Through this pane an operator watches a 180 mm saw blade cut plastic pipe behind a closed steel door.

- Opening in the door: 104 × 308 mm, in 2 mm sheet. The pane lies against the door's inner side.
- Screws: six M4, from the opening's centre at ±59 mm across and at 0 and ±154 mm up.
- Room: the door's back is free for 60 mm all round the opening.
- Impact: pipe splinters, or at worst a carbide tooth of up to 1 g, can fly off at the blade's 28 m/s.
- Temperature: indoors, with swings of up to 30 K.
- 60 panes are needed a year.

What matters here is a clear view and a pane that does not shatter. A 1 g tooth at 28 m/s carries 0.5 × 0.001 × 28² = 0.4 J in a sharp point. Polycarbonate dents where glass or acrylic may crack, so I use a 6 mm sheet of it, routed to shape with its protective film on.

The pane is 136 × 340 mm, 16 mm larger than the opening on every side. As it lies inside the door, a hit drives it against the steel and not against its nuts.

Polycarbonate grows more than steel when it warms. Over the 308 mm between the end screws and 30 K, the difference is about 308 × 30 × 0.000053 = 0.5 mm. The holes are therefore 5 mm for M4 screws, which lets the pane shift instead of straining at the holes. Their centres keep 9 mm from the long edges.

The model, in CadQuery:

```python
"""Window."""

import cadquery as cq

WINDOW_W, WINDOW_H, PANE_T = 104, 308, 6
PANE_SCREWS = [(x, y) for x in (-59, 59) for y in (-154, 0, 154)]

pane = (
    cq.Workplane("XY")
    .rect(WINDOW_W + 32, WINDOW_H + 32)
    .extrude(-PANE_T)
    .edges("|Z")
    .fillet(6)
    .cut(cq.Workplane("XY").pushPoints(PANE_SCREWS).circle(5 / 2).extrude(-PANE_T))
)

result = pane
```
